This small gear takes the drive from a solar toy's motor to a gear on its axle. The wooden frame between them is not precise. Datum: middle of the motor; distances along the shaft.

- Shaft: 2 mm, plain, ending at 16.4. The motor's boss ends at 7.15. The gear is pressed on in the factory and must stop by itself.
- Mating gear: acetal, 44 teeth, module 0.5, 20 degrees; 23.3 over the tips, 20.6 at the roots. It is 1.5 thick, centred at 16.3, and floats 0.4 each way.
- Ratio: 4.4 to 1.
- Shaft centres: 13.8 in use; it must turn freely from 13.55 and keep driving up to 14.0.
- A wooden deck lies 4.3 below the shaft's axis.
- Speed 4,500 rpm, dry. Worst torque 3.4 N mm, when a wheel is flicked.
- 20,000 a year.

The ratio fixes ten teeth. With so few, and centres that may wander by almost half a millimetre, the teeth need depth. I shift the profile by 0.3 of the module and make the tips 6.3 mm and the roots 3.8 mm across. At 13.55 mm the mating tips just reach these roots. At 14.0 mm the teeth still overlap by 0.8 mm. The tips clear the deck by 1.15 mm.

The pinion is 10 mm long, from 9.4 to 19.4 mm, so the thin gear stays on it wherever the axle floats.

I mould it in PA6, which runs dry against acetal. The teeth taper by 0.1 mm a side toward the motor, so that they leave the mould.

The shaft stops on a step 7 mm into the bore, and a 1.5 mm hole beyond it lets the air out. Four crush ribs grip the last 4 mm. The wall under the roots is under 1 mm, so a full interference fit could split it. I expect a hold of about 50 N mm, to be tested.

CAD program (CadQuery, mm):

```python
"""Pinion. Origin: the end toward the motor. The shaft stops on the step in the bore."""

import math
import cadquery as cq

BORE_D, BORE_DRAFT, BORE_LEAD = 2.1, 0.5, 0.3
CRUSH_RIBS, CRUSH_D, CRUSH_ARC, CRUSH_RAMP = 4, 1.92, 12, 0.5
DRAFT = 1  # degrees
MODULE, PRESSURE_ANGLE, ROOT_ROUND = 0.5, 20, 0.25
PINION_TEETH = 10
PINION_SHIFT = 0.3
PINION_D = 6.3
PINION_ROOT_D = 3.8
PINION_L = 10
PINION_TAPER, PINION_VENT = 0.1, 1.5
PINION_SEAT, PINION_GRIP = 7, 4


def lean(height, draft=DRAFT):
    """How far a drafted wall leans over that height."""
    return height * math.tan(math.radians(draft))


def ribbed_bore(depth, grip, lead=BORE_LEAD):
    """The room for a shaft in a hub, from its mouth at z = 0: a drafted guide, then a straight seat with the crush ribs."""
    wall, start = BORE_D / 2, depth - grip - CRUSH_RAMP
    mouth = wall + lean(start - BORE_LEAD, BORE_DRAFT)
    rib = (
        cq.Workplane("XZ")
        .polyline([(wall, start), (wall, depth), (CRUSH_D / 2, depth), (CRUSH_D / 2, depth - grip)])
        .close()
        .revolve(CRUSH_ARC, (0, 0, 0), (0, 1, 0))
    )
    bore = (
        cq.Workplane("XZ")
        .polyline([(0, 0), (mouth + lead, 0), (mouth, BORE_LEAD), (wall, start), (wall, depth), (0, depth)])
        .close()
        .revolve(360, (0, 0, 0), (0, 1, 0))
    )
    for k in range(CRUSH_RIBS):
        bore = bore.cut(rib.rotate((0, 0, 0), (0, 0, 1), k * 360 / CRUSH_RIBS - CRUSH_ARC / 2))
    return bore


def involute(teeth, tip_d, root_d, shift=0, thinning=0, inset=0):
    """The outline of a spur wheel, with round roots and one tooth on +x, drawn in all round by the inset."""
    alpha, pitch_r = math.radians(PRESSURE_ANGLE), MODULE * teeth / 2
    base_r, root_r, tip_r = pitch_r * math.cos(alpha), root_d / 2 - inset, tip_d / 2 - inset
    half = (MODULE * (math.pi / 2 + 2 * shift * math.tan(alpha)) - thinning) / (2 * pitch_r) + math.tan(alpha) - alpha - inset / base_r
    start = max(base_r, root_r + ROOT_ROUND)
    flank = []
    for k in range(6):
        r = start + (tip_r - start) * (k / 5) ** 1.5
        roll = math.acos(base_r / r)
        flank.append((r, half - math.tan(roll) + roll))
    foot, step = flank[0][1], 2 * math.pi / teeth

    def at(r, angle):
        return r * math.cos(angle), r * math.sin(angle)

    outline = cq.Workplane("XY")
    for k in range(teeth):
        mid = k * step
        outline = (
            outline.spline([at(r, mid - a) for r, a in flank])
            .threePointArc(at(tip_r, mid), at(tip_r, mid + flank[-1][1]))
            .spline([at(r, mid + a) for r, a in reversed(flank)])
            .threePointArc(at(root_r, mid + step / 2), at(start, mid + step - foot))
        )
    return outline.close().val()


# the teeth taper for the mould
small = involute(PINION_TEETH, PINION_D, PINION_ROOT_D, PINION_SHIFT, inset=PINION_TAPER)
large = involute(PINION_TEETH, PINION_D, PINION_ROOT_D, PINION_SHIFT).moved(cq.Location((0, 0, PINION_L)))
pinion = cq.Workplane(obj=cq.Solid.makeLoft([small, large], True))

vent = (
    cq.Workplane("XY", origin=(0, 0, PINION_SEAT))
    .circle(PINION_VENT / 2)
    .extrude(PINION_L - PINION_SEAT, taper=BORE_DRAFT)
)

result = pinion.cut(ribbed_bore(PINION_SEAT, PINION_GRIP, lead=BORE_LEAD / 3)).cut(vent)
```
